We need a soft bumper for each side of a small drone's lens, to take knocks there from furniture and door frames. One shape must serve both sides, 20,000 a year, and it must come off for replacement once the deck above is lifted.

Datum: the axis of a round plastic post, z = 0 at its top.
- The post is 5.0 across at the top and widens downward by 1° a side.
- A 2.5 mm sheet lies on the post. Its tongue points forward over the bumper, 2.35 wide at 5.6 from the axis and about 1.2 wide at its end, 7.9 out.
- A rib beside the post leaves 6.9 mm of depth under the sheet.
- Behind the post a rail hangs under the sheet, its front 3.7 mm from the axis.
- The camera's flat side passes 5.1 mm from the post's axis. The bumper points 14° toward it, and must not touch it.

The bumper must not turn on its post.

The part has to be soft, grip a tapered post and stay pointing forward. I mould it in TPU.

A collar 6.8 deep and 6.8 across fits the depth under the sheet and stops 0.3 short of the rail behind. Its bore follows the post's 1° taper and is 0.2 tight across, so it holds by grip alone. A wider mouth at the bottom, 0.4 high, starts it on the post.

The ear reaches 9.1 from the axis, past the end of the sheet's tongue, so a knock lands on rubbery plastic and not on the sheet's end. It narrows from 5.8 wide at the collar to 2.9 at its tip, which keeps it off the camera.

A cap 2 high stands on the ear round the tongue's end. Its pocket is 2.7 wide at 5.6 out and 1.6 at 8, a little over the tongue, and this stops the bumper turning.

The part is symmetric, so one mould serves both sides. It is widest 1.5 below the post's top, where the mould parts.

The part in CadQuery (millimetres):

```python
"""Nose bumper. A collar on the post, and an ear beside the lens. Its cap takes the tip of the plate's prong, which keeps it from turning."""

from math import radians, tan
import cadquery as cq

SOFT_GRIP = 0.2  # what a soft piece is tight on a hard one, across
PLATE_TOP, PLATE_T = 31, 2.5
PLATE_UNDER = PLATE_TOP - PLATE_T
POST_R = 2.5
POST_DRAFT = 1
EAR_WIDEST = 1.5
COLLAR_R = 3.4
COLLAR_H = 6.8
CAP_H = 2
EAR = [(1.5, 2.9, 6.1, 0.9), (5.6, 2.3, 5.7, 0.9), (9.1, 1.45, 2.1, 0.3)]  # distance from the post's axis, half width, depth, inset of the underside
PRONG_POCKET = [(1.35, -EAR[1][0]), (0.8, -8)]


def both_sides(half):
    """An outline that is symmetric about x = 0, from its half at positive x."""
    return [*half, *((-x, y) for x, y in reversed(half) if x)]


def turned(section):
    """A radial section (r, z), revolved about the z axis."""
    return cq.Workplane("XZ").polyline(section).close().revolve(360, (0, 0, 0), (0, 1, 0))


def post_r(z, top=POST_R):
    return top + (PLATE_UNDER - z) * tan(radians(POST_DRAFT))


def post_seat(height, top=0):
    """Radial section of the bore in a soft piece that is pushed on a post, with its lead-in."""
    r, low = post_r(PLATE_UNDER - height) - SOFT_GRIP / 2, top - height
    return [(0, low), (r + 0.2, low), (r, low + 0.4), (POST_R - SOFT_GRIP / 2, top), (0, top)]


def ear_section(along, half, depth, inset):
    outline = both_sides([(half - inset, -depth), (half, -EAR_WIDEST), (half - 0.1, 0)])
    return cq.Wire.makePolygon([cq.Vector(x, -along, z) for x, z in outline], close=True)


collar = turned([(0, -COLLAR_H), (COLLAR_R - 0.1, -COLLAR_H), (COLLAR_R, -EAR_WIDEST), (COLLAR_R - 0.05, 0), (0, 0)])
ear = cq.Workplane(obj=cq.Solid.makeLoft([ear_section(*row) for row in EAR], True))

outside = [(half - 0.1, -along) for along, half, _, _ in EAR[1:]]
cap = (
    cq.Workplane("XY")
    .polyline([*both_sides(PRONG_POCKET), *both_sides(outside)[::-1]])
    .close()
    .extrude(CAP_H, taper=1)
)

result = collar.union(ear).union(cap).cut(turned(post_seat(COLLAR_H)))
```
